- Joins a sensor's circuit board to its plug, through the wall of a plastic housing.
- Datum: y = 0 on the sensor's axis, z = 0 at the plug's middle plane.
- Plug side: a blade 1.5 x 0.8 mm on z = 0, bare from y 18.8 to its tip at y 31.
- Board side: a hole of 1.7 mm at y 11; the board lies from z -2 to z -3 and is soldered on its far face.
- Housing plastic surrounds it from z -1.4 on the board side, round the corner, to y 18.8.
- Three stand side by side at 4.5 mm pitch.
- The plug pushes and pulls it lengthwise. Current is about 12 milliamps.
- -40 to +95 °C.
- 900,000 a year.

At 900,000 a year this is a strip part: brass C260, 0.8 mm thick so that the blade needs no folding, stamped, bent once and tinned for contact and solder.

The plug's pull must not reach the solder joint. Inside the plastic the strip widens to 3.2 mm over 3.6 mm of length, with a 1.5 mm hole that the resin fills. That leaves 1.3 mm between neighbours.

The leg narrows to 1.2 mm. Over its corners it measures 1.44 mm, which leaves 0.13 mm a side in the board's hole. It turns down at y 11 with an inside radius of 0.8 mm, one thickness, and ends at z -4.6, 1.6 mm beyond the board.

The blade's tip tapers over its last millimetre to 0.8 x 0.4 mm to lead into the plug. Small chamfers lead the leg into the board.

The model, in CadQuery:

```python
"""Terminal."""

import cadquery as cq

BLADE_W = 1.5
BLADE_T = 0.8
BLADE_TIP = 31
ANCHOR_W, ANCHOR_Y, ANCHOR_L, ANCHOR_HOLE = 3.2, 16, 3.6, 1.5
LEG_W, LEG_Y, LEG_R, LEG_END, POINT_L, POINT_W, POINT_T = 1.2, 11, 0.8, -4.6, 1, 0.8, 0.4


def terminal_outline(leg_end):
    """A terminal in the flat, from the end of its leg to the tip of its blade."""
    low, high = ANCHOR_Y - ANCHOR_L / 2, ANCHOR_Y + ANCHOR_L / 2
    side = [(POINT_W / 2, leg_end), (LEG_W / 2, leg_end + POINT_L), (LEG_W / 2, low), (ANCHOR_W / 2, low), (ANCHOR_W / 2, high),
            (BLADE_W / 2, high), (BLADE_W / 2, BLADE_TIP - POINT_L), (POINT_W / 2, BLADE_TIP)]
    return side + [(-x, y) for x, y in reversed(side)]


t = BLADE_T / 2
profile = (
    cq.Workplane("YZ")
    .moveTo(BLADE_TIP, POINT_T / 2)
    .lineTo(BLADE_TIP - POINT_L, t)
    .lineTo(LEG_Y + t + LEG_R, t)
    .tangentArcPoint((LEG_Y - t, -t - LEG_R), relative=False)
    .lineTo(LEG_Y - t, LEG_END)
    .lineTo(LEG_Y + t, LEG_END)
    .lineTo(LEG_Y + t, -t - LEG_R)
    .tangentArcPoint((LEG_Y + t + LEG_R, -t), relative=False)
    .lineTo(BLADE_TIP - POINT_L, -t)
    .lineTo(BLADE_TIP, -POINT_T / 2)
    .close()
    .extrude(ANCHOR_W, both=True)
)
flat = (
    cq.Workplane("XY")
    .polyline(terminal_outline(0))
    .close()
    .moveTo(0, ANCHOR_Y)
    .circle(ANCHOR_HOLE / 2)
    .extrude(-LEG_END, both=True)
)
terminal = profile.intersect(flat)
terminal = terminal.faces("<Z").edges("|Y").chamfer((LEG_W - POINT_W) / 2)

result = terminal
```
